On each side of a small combat robot, one gearmotor drives the front and the rear wheel through two belts, and this pulley drives both belts. It sits on a 6 mm shaft with a flat 2.5 mm from the axis; the shaft runs right through it and gets warm. Measured outward from the chassis wall, the HTD 3M belts, each 6 mm wide, are centred at 6.3 mm (running forward) and 12.6 mm (running rearward). Both wheels have 28 teeth and must turn at motor speed. The wall leaves a round space 35 mm across, and the rear wheel's web passes 17.6 mm out. Peak torque is 0.9 N m, in both directions, with shocks. The pulley must be removable with a hand key. Six are made a year.

Equal speed means 28 teeth here too. The belts lie only 0.3 mm apart, so one toothed face 12.7 mm long takes both, with a 31 mm flange at each end and none between.

I print it solid in PETG, which stays stiff at a higher temperature than PLA on a warm shaft. It stands on its outer flange, so the slot for the nut opens upward.

Torque goes through a D-shaped bore with 0.1 mm of play on the flat. An M3 set screw presses on the flat, and its thread is a steel nut trapped in the slot, because a thread in plastic would strip. The screw sits at 6.3 mm, in the middle of the inner lane, where a key reaches it between that belt's two runs. An 8 mm screw ends 10.5 mm from the axis, 1.2 mm below the tooth grooves, and can't touch the belt.

The model, in FreeCAD:

```python
"""Motor pulley."""

import math
import FreeCAD as App
import Part
from FreeCAD import Vector

LEAD_IN = 0.5
FIT = 0.2  # round a bought part in a printed pocket
PITCH = 3
TEETH = 28
PULLEY_R = TEETH * PITCH / (2 * math.pi) - 0.38
GROOVE_R, GROOVE_DEPTH = 0.95, 1.3
STAGGER = 6.3  # from the front belt's lane to the rear one's
FLANGE_R, FLANGE_FROM, FLANGE_RIM = 15.5, 0.9, 0.5
LANE_FROM, LANE, OUTER_FLANGE = 3.1, 6.4, 1.5
SHAFT_D = 6
SHAFT_FLAT = 2.5
SET_NUT_SEAT = 7.5
SET_NUT_FLATS = 5.5
SET_NUT_T = 2.4
PULLEY_LANES = LANE + STAGGER
SET_SCREW_Z = LANE_FROM + LANE / 2  # a key reaches it between the front belt's runs


def turned(profile):
    """A round body about z from its outline of (radius, z)."""
    points = [Vector(r, 0, z) for r, z in profile]
    face = Part.Face(Part.makePolygon(points + points[:1]))
    return face.revolve(Vector(0, 0, 0), Vector(0, 0, 1), 360)


def pulley_grooves():
    """HTD 3M grooves, one of them on the x axis."""
    r = GROOVE_R
    inner = PULLEY_R - GROOVE_DEPTH + r
    outer = inner + 2
    a, b = Vector(inner, -r, LANE_FROM), Vector(outer, -r, LANE_FROM)
    c, d = Vector(outer, r, LANE_FROM), Vector(inner, r, LANE_FROM)
    slot = Part.Wire([
        Part.LineSegment(a, b).toShape(),
        Part.Arc(b, Vector(outer + r, 0, LANE_FROM), c).toShape(),
        Part.LineSegment(c, d).toShape(),
        Part.Arc(d, Vector(inner - r, 0, LANE_FROM), a).toShape(),
    ])
    groove = Part.Face(slot).extrude(Vector(0, 0, PULLEY_LANES))
    return [groove.rotated(Vector(0, 0, 0), Vector(0, 0, 1), i * 360 / TEETH) for i in range(TEETH)]


lane_to = LANE_FROM + PULLEY_LANES
end = lane_to + OUTER_FLANGE
pulley = turned([(0, FLANGE_FROM), (FLANGE_R, FLANGE_FROM), (FLANGE_R, FLANGE_FROM + FLANGE_RIM), (PULLEY_R, LANE_FROM), (PULLEY_R, lane_to),
                 (FLANGE_R, end - FLANGE_RIM - LEAD_IN), (FLANGE_R, end - LEAD_IN), (FLANGE_R - LEAD_IN, end), (0, end)])
pulley = pulley.cut(pulley_grooves())

# D bore
bore = Part.makeCylinder((SHAFT_D + FIT) / 2, end)
bore = bore.cut(Part.makeBox(SHAFT_D, SHAFT_D, end, Vector(SHAFT_FLAT + FIT / 2, -SHAFT_D / 2, 0)))
pulley = pulley.cut(bore)
pulley = pulley.cut(Part.makeCone((SHAFT_D + FIT) / 2 + LEAD_IN, SHAFT_FLAT, 1.1, Vector(0, 0, FLANGE_FROM)))

# for the set screw
pulley = pulley.cut(Part.makeCylinder(3.4 / 2, PULLEY_R, Vector(0, 0, SET_SCREW_Z), Vector(1, 0, 0)))
pulley = pulley.cut(Part.makeCylinder(4.2 / 2, 2, Vector(PULLEY_R - 2, 0, SET_SCREW_Z), Vector(1, 0, 0)))

# its nut slides in from the inner face
half = (SET_NUT_FLATS + FIT) / 2
corner = half / math.cos(math.radians(30))
nut = Part.Face(Part.makePolygon([
    Vector(SET_NUT_SEAT, -half, 0),
    Vector(SET_NUT_SEAT, half, 0),
    Vector(SET_NUT_SEAT, half, SET_SCREW_Z + corner / 2),
    Vector(SET_NUT_SEAT, 0, SET_SCREW_Z + corner),
    Vector(SET_NUT_SEAT, -half, SET_SCREW_Z + corner / 2),
    Vector(SET_NUT_SEAT, -half, 0),
]))
pulley = pulley.cut(nut.extrude(Vector(-SET_NUT_T - FIT, 0, 0)))

result = pulley.removeSplitter()
Part.show(result)
```
